Front frame of an 11.5 g flapping flyer. Axes: x right, y forward, z up from the crank axis; mm.

- Crank bush 3.5 × 3, pressed in from the front; flange seats at y −2.
- Six planets, 18 teeth, module 0.2, shift −0.3, orbit radius 2.7, between y −5.7 and −9.3.
- Motor mount's pilot: 9.46 diameter, y −9.4 to −10.1.
- Hinge pins at x ±9, z 0: 1.0 knurled ends, 3.3 long, shoulders at y −2; up to 16 N.
- Front plate's rear face at y 2.4; its 0.8 dowel at z −4.6 ends at y −2.6.
- Link eye sweeps 4.55 from the right hinge, from straight down to 55° inboard; its rear face, y −0.6, must be kept forward.
- Rods 1.0 at (±5.2, −3), to y −3.2.
- Leg wires 0.4 at (±6.3, −5), to y −2.6, bending outward.
- Head wires 0.3 at (±6.6, 0), to y −7, bending upward.
- Crank torque 27 mN m.
- 20,000 a year.

So many seats in one small frame call for a moulding, in PA6. The ring gear is moulded in. Planets of 18 teeth on a 2.7 mm orbit need a pitch radius of 2.7 + 1.8 = 4.5 mm, so it has 45 teeth. The 10.8 mm drum leaves 0.63 to 0.70 mm of wall outside them.

The 1 mm front wall and an inner boss hold the bush over 2.1 mm, with 0.04 mm of interference. Webs 6.2 mm deep carry the hinge pins, with gussets below.

A curved rib, 0.7 mm wide and 1.3 high, follows the link's eye through its sweep and stays 0.1 mm behind it, so the link can't slide back. A post 4.4 mm tall sets the front plate's distance. The leg and head wires go into blind holes that open into grooves, one pair outward and the other upward. The grooves hold the bends, so nobody sets an angle by eye. Bores for rods and wires have lead-ins, and the long outside faces have 0.6° of draft.

The model, in FreeCAD:

```python
"""Gear housing. Ring gear, and the seats of the crank's bush, pins, rods, legs and head wires."""

import FreeCAD as App
import Part
from FreeCAD import Vector
from math import acos, atan2, cos, degrees, radians, sin, tan

WALL = 0.6                         # nylon and elastomer mouldings
GLUE = 0.04                        # glued seats, on the diameter
PRESS = 0.02                       # press fit of the knurled pins, on the diameter; the plain bush has twice this
END_PLAY = 0.1
LEAD_IN = 0.25                     # at the mouths of bores
DRAFT = 0.6
MODULE, SHIFT, BACKLASH = 0.2, 0.3, 0.12         # backlash in modules, off each wheel
SUN_TEETH = 9
PLANET_TEETH = 18
RING_TEETH = SUN_TEETH + 2 * PLANET_TEETH
FACE = 1.3
CARRIER_T = 0.8
OUTPUT_T = 1
BUSH_D = 3.5
BUSH_L = 3
FLANGE_T = 0.5
DRUM_D, DRUM_FRONT, DRUM_WALL, DRUM_MOUTH, WEB_L = 10.8, -2, 1, 9.5, 6.2
BUSH_Y = DRUM_FRONT + FLANGE_T
OUTPUT_Y = BUSH_Y - BUSH_L - END_PLAY            # front faces of the two carriers
SUN_CARRIER_Y = OUTPUT_Y - OUTPUT_T - FACE - 2 * END_PLAY
PILOT_Y = SUN_CARRIER_Y - CARRIER_T - FACE - 2 * END_PLAY
DRUM_REAR = PILOT_Y - 0.7
DRUM_LUG_X, DRUM_LUG_Z, DRUM_LUG_D, DRUM_LUG_L = 4.5, 3.9, 2.2, 4.4
ROD_D = 1
ROD_X = 5.2
ROD_Z = -3
ROD_FRONT = -3.2
HINGE_X, DIHEDRAL, STROKE = 9, 30, 55
THROW, LINK, ARM = 2.1, 8.05, 4.55
CRANK_ANGLE = -degrees(acos((HINGE_X**2 + (LINK + THROW) ** 2 - ARM**2) / (2 * HINGE_X * (LINK + THROW))))
CRANK_T = 0.7
LINK_T = 1.2
CRANK_Y = BUSH_Y + END_PLAY + CRANK_T            # front faces
LINK_Y = CRANK_Y + END_PLAY + LINK_T
KEEPER_R, KEEPER_W = 3.7, 0.7                    # a rib on the housing, behind the link's outer eye
ARM_T = 1.6
SECTOR_Y = LINK_Y + END_PLAY + ARM_T
HUB_D = 3
PIN_SEAT = 1
PLATE_Y, PLATE_T = SECTOR_Y + END_PLAY, 0.7
DOWEL_D, DOWEL_L, DOWEL_Z = 0.8, 6, -4.6         # ISO 2338
DOWEL_Y = PLATE_Y + PLATE_T + 0.3
SPACER_W, SPACER_H, SPACER_Z = 1.6, 0.8, -5.5    # the plate stands on it
HEAD_WIRE_D, HEAD_WIRE_X, HEAD_WIRE_Y = 0.3, 6.6, -7                 # its seat is no deeper than a core pin can stand
HEAD_FORK_W, HEAD_FORK_H, HEAD_FORK_L = 1.5, 0.7, 8.9                # a fork on the housing keys the wire's first bend
HEAD_WIRE = [("FEED", 2.5), ("BEND", 90, 1), ("FEED", 6.5), ("BEND", 58, 1.5), ("FEED", 4.1), ("BEND", 30, 10), ("FEED", 2.1), ("BEND", 22, 14),
             ("FEED", 5.9), ("TURN", 180), ("BEND", 20, 2), ("FEED", 2.2)]
LEG_D, LEG_X, LEG_Y, LEG_Z, LEG_SEAT = 0.4, 6.3, -2.6, -5, 3
LEG_BOSS, LEG_FORK, LEG_BOSS_L = 1.8, 0.7, 5.6   # a fork at the boss's end keys the leg's first bend
SIDES = (1, -1)
FORWARD = Vector(0, 1, 0)
BACK = Vector(0, -1, 0)


def polar(r, angle):
    return Vector(r * cos(radians(angle)), r * sin(radians(angle)), 0)


def across(y):
    """The plane of x and z at y; its normal points rearward."""
    return App.Placement(Vector(0, y, 0), App.Rotation(Vector(1, 0, 0), 90))


def both_sides(points):
    """A half outline, closed by its mirror image."""
    return [*points, *[(-x, y) for x, y in reversed(points) if x]]


def line(a, b):
    return Part.LineSegment(a, b).toShape()


def arc(a, b, c):
    return Part.Arc(a, b, c).toShape()


def polygon(points):
    corners = [Vector(x, y, 0) for x, y in points]
    return Part.makePolygon(corners + corners[:1])


def slot(a, b, width):
    """A slot around two centres."""
    a, b = Vector(*a, 0), Vector(*b, 0)
    along = (b - a).normalize() * (width / 2)
    aside = Vector(-along.y, along.x, 0)
    return Part.Wire([line(a - aside, b - aside), arc(b - aside, b + along, b + aside),
                      line(b + aside, a + aside), arc(a + aside, a - along, a - aside)])


def rounded_rectangle(x, y, w, h, r):
    corners = []
    for sx, sy, angle in ((1, 1, 0), (-1, 1, 90), (-1, -1, 180), (1, -1, 270)):
        centre = Vector(x + sx * (w / 2 - r), y + sy * (h / 2 - r), 0)
        corners.append([centre + polar(r, angle + turn) for turn in (0, 45, 90)])
    edges = []
    for a, b in zip(corners, corners[1:] + corners[:1]):
        edges += [arc(*a), line(a[2], b[0])]
    return Part.Wire(edges)


def gear(module, teeth, shift=0, backlash=BACKLASH, tip=1, root=1.25):
    """Involute teeth, the first on +x. The root lies outside the base circle."""
    pressure = radians(20)
    pitch_r = module * teeth / 2
    base_r, tip_r, root_r = pitch_r * cos(pressure), pitch_r + module * (tip + shift), pitch_r - module * (root - shift)

    def half(r):
        roll = acos(min(1, base_r / r))
        return 90 / teeth + degrees((2 * shift * tan(pressure) - backlash) / teeth + tan(pressure) - pressure - tan(roll) + roll)

    radii = [root_r, (2 * root_r + tip_r) / 3, tip_r]
    flanks = [[[polar(r, 360 * k / teeth + side * half(r)) for r in radii] for side in (-1, 1)] for k in range(teeth)]
    edges = []
    for (rising, falling), (following, _) in zip(flanks, flanks[1:] + flanks[:1]):
        edges += [arc(*rising), line(rising[2], falling[2]), arc(*reversed(falling)), line(falling[0], following[0])]
    return Part.Wire(edges)


def prism(outline, y, length):
    """An outline of x and z, extruded rearward from y."""
    solid = Part.Face(outline).extrude(Vector(0, 0, length))
    solid.Placement = across(y)
    return solid


def loft(front, rear, y, length):
    """From one outline at y to another, that length behind it."""
    solid = Part.makeLoft([front, rear.translated(Vector(0, 0, length))], True, True)
    solid.Placement = across(y)
    return solid


def inset(length):
    """What the draft takes off each side over that length."""
    return length * tan(radians(DRAFT))


def cone(r1, r2, length, at, way, seam=0):
    """A cone with its seam at that angle from x towards z."""
    x = Vector(cos(radians(seam)), 0, sin(radians(seam)))
    solid = Part.makeCone(r1, r2, length)
    solid.Placement = App.Placement(at, App.Rotation(x, way.cross(x), way, "ZXY"))
    return solid


def boss(x, z, d, long, seam):
    """A drafted round boss behind the drum's front."""
    return cone(d / 2, d / 2 - inset(long), long, Vector(x, DRUM_FRONT, z), BACK, seam)


def funnel(at, way, d, seam=0, lead=LEAD_IN):
    """The lead-in of a bore that starts there and runs that way."""
    return cone(d / 2 + lead, d / 2 - 0.01, lead + 0.01, at, way, seam)


LINK_END = polar(THROW + LINK, CRANK_ANGLE)
ARM_ANGLE = degrees(atan2(LINK_END.y, LINK_END.x - HINGE_X)) - DIHEDRAL

ring = gear(MODULE, RING_TEETH, -SHIFT, -BACKLASH, tip=1.25, root=0.6)
length, top = DRUM_FRONT - DRUM_REAR, ARM_ANGLE + DIHEDRAL

# seams of the cones lie inside the neighbouring solids
solids = [boss(0, 0, DRUM_D, length, degrees(atan2(ROD_Z, ROD_X)))]

# webs out to the hinge ears
web_x, web_z, d = HINGE_X, 0.8, inset(WEB_L)
solids.append(loft(polygon([(-web_x, -web_z), (web_x, -web_z), (web_x, web_z), (-web_x, web_z)]),
                   polygon([(-web_x + d, -web_z + d), (web_x - d, -web_z + d), (web_x - d, web_z - d), (-web_x + d, web_z - d)]),
                   DRUM_FRONT, WEB_L))
for x, z, d, long in ((HINGE_X, 0, HUB_D, WEB_L - 1.5), (ROD_X, ROD_Z, ROD_D + 1.4, length), (DRUM_LUG_X, DRUM_LUG_Z, DRUM_LUG_D, DRUM_LUG_L)):
    solids += [boss(s * x, z, d, long, degrees(atan2(-z, -s * x))) for s in SIDES]

# forks of the legs and head wires
for s in SIDES:
    ends = (s * LEG_X, LEG_Z), (s * (LEG_X + LEG_FORK), LEG_Z)
    solids.append(loft(slot(*ends, LEG_BOSS), slot(*ends, LEG_BOSS - 2 * inset(LEG_BOSS_L)), DRUM_FRONT, LEG_BOSS_L))
    ends = (s * HEAD_WIRE_X, 0), (s * HEAD_WIRE_X, HEAD_FORK_H)
    solids.append(loft(slot(*ends, HEAD_FORK_W), slot(*ends, HEAD_FORK_W - 2 * inset(HEAD_FORK_L)), DRUM_FRONT, HEAD_FORK_L))

# gussets under the hinge ears
gusset = polygon(both_sides([(HINGE_X + 0.6, -0.7), (HINGE_X + 0.4, -KEEPER_R - 0.5), (LEG_X + LEG_FORK + 0.4, LEG_Z + 0.3)]))
solids.append(prism(gusset, DRUM_FRONT, WALL + 0.1))

hinge, start, end = Vector(HINGE_X, 0, 0), top - STROKE, top - 3
inner, outer = ([hinge + polar(r, angle) for angle in (start, (start + end) / 2, end)] for r in (KEEPER_R - KEEPER_W / 2, KEEPER_R + KEEPER_W / 2))
keeper = Part.Wire([
    arc(*outer),
    arc(outer[2], hinge + polar(KEEPER_R, end) + polar(KEEPER_W / 2, end + 90), inner[2]),
    arc(*reversed(inner)),
    arc(inner[0], hinge + polar(KEEPER_R, start) + polar(KEEPER_W / 2, start - 90), outer[0]),
])
solids.append(prism(keeper, CRANK_Y, CRANK_Y - DRUM_FRONT))

# boss of the plate's dowel
solids.append(Part.makeCylinder(1, 1.7, Vector(0, DRUM_FRONT - 0.5, DOWEL_Z), FORWARD))

d = inset(PLATE_Y - DRUM_FRONT)
solids.append(loft(rounded_rectangle(0, SPACER_Z, SPACER_W - 2 * d, SPACER_H - 2 * d, 0.3 - d),
                   rounded_rectangle(0, SPACER_Z, SPACER_W, SPACER_H, 0.3),
                   PLATE_Y, PLATE_Y - DRUM_FRONT))

housing = solids[0].multiFuse(solids[1:]).removeSplitter()

for s in SIDES:
    housing = housing.cut(prism(slot((s * LEG_X, LEG_Z), (s * (LEG_X + 2), LEG_Z), LEG_D + GLUE), LEG_Y - LEG_SEAT, length))
    housing = housing.cut(prism(slot((s * HEAD_WIRE_X, 0), (s * HEAD_WIRE_X, 2), HEAD_WIRE_D + GLUE), HEAD_WIRE_Y - HEAD_WIRE[0][1] + 0.1, length))

housing = housing.cut(prism(ring.rotated(Vector(0, 0, 0), Vector(0, 0, 1), CRANK_ANGLE), DRUM_FRONT - DRUM_WALL, length))
housing = housing.cut(Part.makeCylinder(DRUM_MOUTH / 2, length, Vector(0, PILOT_Y, 0), BACK))
housing = housing.cut(funnel(Vector(0, PILOT_Y, 0), FORWARD, MODULE * (RING_TEETH - 1.2 - 2 * SHIFT), CRANK_ANGLE))

# boss of the bush
bush_boss = Part.makeCylinder(BUSH_D / 2 + WALL + 0.2, BUSH_L - FLANGE_T - DRUM_WALL - END_PLAY, Vector(0, DRUM_FRONT - DRUM_WALL, 0), BACK)
housing = housing.fuse(bush_boss).removeSplitter()

housing = housing.cut(Part.makeCylinder(BUSH_D / 2 - PRESS, length, Vector(0, DRUM_FRONT, 0), BACK))
for s in SIDES:
    housing = housing.cut(Part.makeCylinder((PIN_SEAT - PRESS) / 2, length, Vector(s * HINGE_X, DRUM_FRONT, 0), BACK))
housing = housing.cut(Part.makeCylinder((DOWEL_D + GLUE) / 2, 3, Vector(0, DOWEL_Y - DOWEL_L, DOWEL_Z), FORWARD))

for y, x, z, d in ((ROD_FRONT, ROD_X, ROD_Z, ROD_D), (LEG_Y, LEG_X, LEG_Z, LEG_D), (HEAD_WIRE_Y, HEAD_WIRE_X, 0, HEAD_WIRE_D), (DRUM_FRONT - DRUM_WALL, DRUM_LUG_X, DRUM_LUG_Z, 0.9)):
    for s in SIDES:
        housing = housing.cut(Part.makeCylinder((d + GLUE) / 2, HEAD_FORK_L, Vector(s * x, y, z), BACK))

# the last figure turns the seam into the fork's slot
mouths = ((ROD_X, DRUM_REAR, ROD_Z, ROD_D, 0), (LEG_X, DRUM_FRONT - LEG_BOSS_L, LEG_Z, LEG_D, 0), (HEAD_WIRE_X, DRUM_FRONT - HEAD_FORK_L, 0, HEAD_WIRE_D, 90))
for x, y, z, d, seam in mouths:
    for s in SIDES:
        housing = housing.cut(funnel(Vector(s * x, y, z), FORWARD, d + GLUE, seam if s > 0 else 180 - seam))
housing = housing.cut(funnel(Vector(0, DRUM_FRONT, 0), BACK, BUSH_D - 2 * PRESS))

result = housing.removeSplitter()
Part.show(result)
```
